Design the top moulding of a casket's front wall. The lid shuts on it, and two latches are let into it.
- Datum: outer top edge, at mid-length. The casket is 2,108 mm long; matching ledges meet it at both corners.
- The wall below is 18 mm thick, its outer face 52 mm in and its top 22 mm down. Corner posts end 40 mm down.
- Latches stand at 522 mm either side of the middle. Each has a plate 100 mm wide, 3 mm thick, reaching 63 mm in, with 3.5 x 20 mm wood screws 41 mm either side and 33 mm in.
- Under the plate a lever turns about a rivet 51 mm in, whose 10 mm head hangs to 7.1 mm deep. The lever reaches 60 mm in and 5.6 mm deep; stop its side 29 mm from the latch's middle.
- A 12 mm stud enters 23 mm in, 11.5 mm deep. The lever's 12 mm knob hangs to 17 mm deep, 10 mm in, and moves 15 mm either way; fingers must reach it.
- Nothing may project at the front.
- 300 a year.

Cherry, run as one moulded section, mitred at both ends, then routed for the latches. The section is 70 mm wide, so its inner face is flush with the wall's. A rebate sits over the wall's top, and a lip outside it reaches down 40 mm to cap the posts.

Each latch gets three steps cut from above, all open to the front edge: the plate's seat, 3 mm deep with 0.2 mm of play; the lever's pocket, 58 mm wide and 6.4 mm deep, whose side stops it; and a finger notch 72 mm wide, 18 mm back and 18 mm deep. At the ends of its travel the knob still has 15 mm beside it for a fingertip, and it stays behind the outline.

A 16 mm wide slot, 13 mm deep, clears the heads of stud and rivet. Above the wall it leaves 9 mm of wood. The screw pilots are 18 mm deep.

The model, in CadQuery:

```python
"""Front ledge, as it lies in the casket: x along it from mid-length, y inward from its outer face, z up from the casket's underside.

The outer top edge, the brief's datum, is at z = TOP.
"""

import cadquery as cq

LENGTH = 2108
TOP = 340
PLY = 18
WALL_OUT = 52
WALL_IN = WALL_OUT + PLY
LEDGE_LOW, WALL_TOP = 300, 318
LEDGE = [(WALL_IN, TOP), (0, TOP, 2), (0, 310, 8), (26, 310, 6), (32, LEDGE_LOW), (WALL_OUT, LEDGE_LOW),
         (WALL_OUT, WALL_TOP), (WALL_IN, WALL_TOP)]
PILOT = (2.7, 18)
LATCH_X, LATCH_IN, PLATE = (-522, 522), 23, 3
LATCH_WIDE = 100
LATCH_BACK = 40
LATCH_CORNER = 4
LATCH_SCREWS = [(-41, 10), (41, 10)]
LEVER_PIVOT = 28
LEVER_T = 2
WAVE_GAP = 0.6
LEVER_LOW = PLATE + WAVE_GAP + LEVER_T
POCKET_WIDE, POCKET_BACK, POCKET_DEEP = 58, 38, LEVER_LOW + 0.8  # its side stops the lever
RECESS_WIDE, RECESS_DEEP = 16, 13  # for the heads of stud and rivet
FINGER_WIDE, FINGER_BACK, FINGER_DEEP = 72, 18, 18  # the notch in which the knob lies, out of the way of coats and straps
MORTISE_PLAY = 0.2
LATCH_PILOTS = [(c + x, LATCH_IN + y) for c in LATCH_X for x, y in LATCH_SCREWS]


def pilot(d, deep):
    """A drilled hole with its point, going down z."""
    return (
        cq.Workplane("XZ")
        .polyline([(0, 0), (d / 2, 0), (d / 2, -deep), (0, -deep - 0.3 * d)])
        .close()
        .revolve(360, (0, 0, 0), (0, 1, 0))
    )


def moulding(corners, long):
    """One length of a mitred frame, from the corners of its section: (y, z), or (y, z, radius) where it is rounded."""
    body = (
        cq.Workplane("YZ", origin=(-long / 2, 0, 0))
        .polyline([c[:2] for c in corners])
        .close()
        .extrude(long)
    )
    for y, z, radius in (c for c in corners if len(c) == 3):
        body = body.edges("|X").edges(cq.selectors.NearestToPointSelector((0, y, z))).fillet(radius)
    # the mitres run inwards at 45 degrees from the ends of the outer edge
    out, into = long / 2 + WALL_IN, long / 2 - 2 * WALL_IN
    mitred = (
        cq.Workplane("XY")
        .polyline([(-out, -WALL_IN), (out, -WALL_IN), (into, 2 * WALL_IN), (-into, 2 * WALL_IN)])
        .close()
        .extrude(2 * TOP)
    )
    return body.intersect(mitred)


def mortise(wide, back, corner, deep):
    """The seats of both latches, open to the outer edge of the moulding."""
    return (
        cq.Workplane("XY", origin=(0, 0, TOP))
        .pushPoints([(x, 0) for x in LATCH_X])
        .rect(wide, 2 * back)
        .extrude(-deep)
        .edges("|Z")
        .fillet(corner)
    )


LATCH_SEAT = (LATCH_WIDE + 2 * MORTISE_PLAY, LATCH_IN + LATCH_BACK + MORTISE_PLAY, LATCH_CORNER)
LEVER_SEAT = (POCKET_WIDE, LATCH_IN + POCKET_BACK, LATCH_CORNER)
FINGER_SEAT = (FINGER_WIDE, FINGER_BACK, LATCH_CORNER)

part = moulding(LEDGE, LENGTH)
for seat, deep in ((LATCH_SEAT, PLATE), (LEVER_SEAT, POCKET_DEEP), (FINGER_SEAT, FINGER_DEEP)):
    part = part.cut(mortise(*seat, deep))

recesses = (
    cq.Workplane("XY", origin=(0, 0, TOP))
    .pushPoints([(x, LATCH_IN + LEVER_PIVOT / 2) for x in LATCH_X])
    .slot2D(LEVER_PIVOT + RECESS_WIDE, RECESS_WIDE, 90)
    .extrude(-RECESS_DEEP)
)
part = part.cut(recesses)

for x, y in LATCH_PILOTS:
    part = part.cut(pilot(*PILOT).translate((x, y, TOP - PLATE)))

result = part
```
